- Pivot for the linkage and side rollers of a vacuum gate valve. One design should serve all eight places.
- Every place has 5 mm reamed holes through a stack 12.4 mm thick: two 3 mm outer legs with a 6 mm piece between them. At one place the middle is empty and the pin is a stop.
- Room at one end: a recess 10 mm across and 2.7 mm deep. At the other: 9 mm, within 4.9 mm of the pin's axis.
- Worst load is 3.8 kN from the middle piece, when the hand knob is twisted to 5 N·m against its stop.
- Link joints turn up to 133° and rollers 1.2 turns each way, 2,500 cycles a year, with no grease, at 1e-8 mbar. Bakes reach 150 °C.
- It must come out again for service.
- Quantity: 3,200 a year.

With 3.8 kN on the middle piece, the pin bends between the outer legs: 1,900 × 3.2 / 12 = 507 MPa. Annealed 304 would stay bent, so the pin is 17-4PH, turned with grinding stock, hardened and ground. A hard, coated surface also has to replace the grease that vacuum forbids.

The shank is 4.97 mm, which runs with 0.03 mm of clearance in the holes. It is 12.6 mm long under the head, so the 12.4 mm stack keeps 0.2 mm of play and isn't clamped.

The head is 8 mm across and 1.5 mm thick and sinks fully into the recess. At the other end a groove of 4 mm diameter and 0.75 mm width takes a standard E-ring, which comes off with a simple tool. Fitted, it is 9.3 mm across, which fits the free space of 9.8 mm. The groove lies outside the loaded length, so it doesn't weaken the pin where it bends. A 1.5 mm tail backs the ring, and its chamfer leads the pin into the holes.

The model, in FreeCAD:

```python
"""Link pin."""

import FreeCAD as App
import Part
from FreeCAD import Vector

PIN_D = 4.97
HEAD_D = 8
HEAD_T = 1.5
PIN_TAIL = 1.5
PIN_EDGE = 0.3
CLIP_BORE = 4
CLIP_GROOVE = 0.75
THIN = 3
THICK = 6
SIDE_PLAY = 0.2
FORK_GAP = THICK + 2 * SIDE_PLAY
FORK_W = FORK_GAP + 2 * THIN


def disc(d, start, end):
    """A cylinder on the z axis."""
    return Part.makeCylinder(d / 2, end - start, Vector(0, 0, start))


def rims(part, d, *heights):
    """The circular edges of one diameter at the given heights."""
    circles = [e for e in part.Edges if isinstance(e.Curve, Part.Circle)]
    return [e for e in circles if abs(2 * e.Curve.Radius - d) < 1e-3 and any(abs(e.Curve.Center.z - z) < 1e-3 for z in heights)]


LINK_GRIP = FORK_W + SIDE_PLAY
head_d = HEAD_D
head_t = HEAD_T
grip = LINK_GRIP

end = grip + CLIP_GROOVE + PIN_TAIL
pin = disc(head_d, -head_t, 0).multiFuse([
    disc(PIN_D, 0, grip),
    disc(CLIP_BORE, grip, grip + CLIP_GROOVE),
    disc(PIN_D, grip + CLIP_GROOVE, end),
]).removeSplitter()
pin = pin.makeChamfer(PIN_EDGE, rims(pin, PIN_D, end) + rims(pin, head_d, -head_t))

result = pin
Part.show(result)
```
